The customer's servo motor has only plain holes in its flange, so its four M6 screws need threads inside our belt case. They stand on a 100 mm circle at 45°. This part provides them, and moves with the motor by ±4 mm sideways when the belt is tensioned.

It lies in a pocket 101 wide, 87 high and 1.5 deep, with 8.5 mm corners, centred on the motor's middle position. The case has a 61 mm opening there for the motor's shaft and pulley hub, which must stay free at every setting. Two M4 screws in the case, 43.3 to each side and 25 below centre, keep the part in place while the motor is off. A pulley flange, 71 across, turns 9.3 above the pocket's floor.

The screws are tightened fully. The place is dry. 200 a year.

One plate instead of four loose nuts means the fitter needs no hand inside the case. It is laser cut from 6 mm S355 and then tapped. Six millimetres gives each M6 a full diameter of thread and stays 3.3 mm below the turning pulley flange.

At 92 mm the plate is 9 mm shorter than its pocket, enough for ±4 mm of travel. Its height of 86 mm leaves 1 mm in all, so the pocket's sides stop it turning while the screws are driven from the motor's side.

The middle hole is 69 mm, which is the 61 mm opening plus the 8 mm of travel, so the plate never covers the opening. For the two keeper screws there are slots 4.5 mm wide, long enough for the same travel. They run out through the plate's ends. The screw heads still hold it, and are only eased for tensioning. The plate is tumbled and blackened.

The part in OpenSCAD (millimetres):

```openscad
// Nut plate, drawn where it sits in the table: the motor's middle position is at [-251, 82], y points up,
// and the face at z = 6 lies on the pocket's floor, with the pulley on the side of z = 0.

$fn = 192;

CORNERS = [45, 135, 225, 315];
INPUT_Z = 82;
MOTOR_Y = -251;
MOTOR_AXIS = [MOTOR_Y, INPUT_Z];
M4_CLEAR = 4.5;
MOTOR_OPENING = 61;
MOTOR_CIRCLE = 100;
TAKE_UP = 8;
NUT_PLATE = [92, 86, 8];  // width, height, corner radius
NUT_PLATE_T = 6;
KEEPERS = [210, 330];  // two screws keep the nut plate while the motor is off, and are eased for tensioning

tapped = true;
eps = 0.01;

module polar(d, angles) {
    for (a = angles)
        translate(d / 2 * [cos(a), sin(a)])
            children();
}

module rounded_rectangle(w, h, r) {
    offset(r = r)
        square([w - 2 * r, h - 2 * r], center = true);
}

module slot(length, d) {
    hull()
        for (x = [-length / 2, length / 2])
            translate([x, 0])
                circle(d = d);
}

translate(MOTOR_AXIS)
    difference() {
        linear_extrude(NUT_PLATE_T)
            difference() {
                rounded_rectangle(NUT_PLATE[0], NUT_PLATE[1], NUT_PLATE[2]);
                circle(d = MOTOR_OPENING + TAKE_UP);
                polar(MOTOR_CIRCLE, KEEPERS)
                    slot(TAKE_UP, M4_CLEAR);
            }
        if (tapped)
            polar(MOTOR_CIRCLE, CORNERS)
                translate([0, 0, -eps])
                    cylinder(d = 6, h = NUT_PLATE_T + 2 * eps);
    }
```
